When a fish takes line, a toothed wheel on the spool flicks a small pawl and makes the reel click. Design that wheel.

It mounts on the end of the spool's hub, a flat face 24 mm in outside diameter and 14.6 mm inside, with three M2 threads at radius 9.7 mm, 120° apart. A thrust bearing 14 mm in diameter lies inside the hub and must not fall out. Disc springs of 12.5 mm diameter are pushed in past the wheel afterwards.

The pawl pivots 16.5 mm from the spool axis when on and 19 mm when off. Its nose reaches 3.5 mm toward the axis, and it lies from 0.4 to 3.4 mm above the hub face. It must click in both directions. The recess facing the wheel is 28.4 mm in diameter. Light load, splashes of salt water, 1,500 a year.

The load is only a flicked pawl, so soft 304 sheet will do: 1.5 mm thick, laser-cut, countersunk, tumbled and passivated. At that thickness the pawl overlaps it by 1.1 mm.

The 24 teeth are symmetrical, so they click alike both ways. Their tips are at radius 13.6 mm. With the pawl on, its nose stands at 13.0 mm and dips 0.6 mm into the teeth; off, it stands at 15.5 mm and clears them by 1.9 mm. The roots at 12.3 mm leave 0.7 mm below the nose.

The bore does a second job. At 13 mm it lets the 12.5 mm disc springs through, but holds the 14 mm thrust bearing in the hub. Three 2.2 mm holes are countersunk to 4.5 mm, so the M2 heads lie flush.

The model, in CadQuery:

```python
"""Click wheel. z is the spool's axis; the hub face is at z = 47, and the wheel stands on it toward +z."""

from math import cos, radians, sin
import cadquery as cq

CLICK_TEETH, CLICK_TIP_R, CLICK_ROOT_R, CLICK_WHEEL_T, CLICK_SCREW_R = 24, 13.6, 12.3, 1.5, 9.7
HUB_Z = 47
B686 = (6, 13, 5)


def polar(r, angle, centre=(0, 0)):
    return centre[0] + r * cos(radians(angle)), centre[1] + r * sin(radians(angle))


CLICK_SCREWS = [polar(CLICK_SCREW_R, a) for a in (90, 210, 330)]


def toothed(count, *corners):
    """The outline of a wheel from the corners of one tooth, each a radius and a share of the pitch."""
    return [polar(r, 360 * (k + share) / count) for k in range(count) for r, share in corners]


result = (
    cq.Workplane("XY", origin=(0, 0, HUB_Z))
    .polyline(
        toothed(CLICK_TEETH, (CLICK_ROOT_R, -0.08), (CLICK_ROOT_R, 0.08), (CLICK_TIP_R, 0.42), (CLICK_TIP_R, 0.58))
    )
    .close()
    .extrude(CLICK_WHEEL_T)
    .faces(">Z")
    .workplane(origin=(0, 0, 0))
    .hole(B686[1])
    .pushPoints(CLICK_SCREWS)
    .cskHole(2.2, 4.5, 90)
)
```
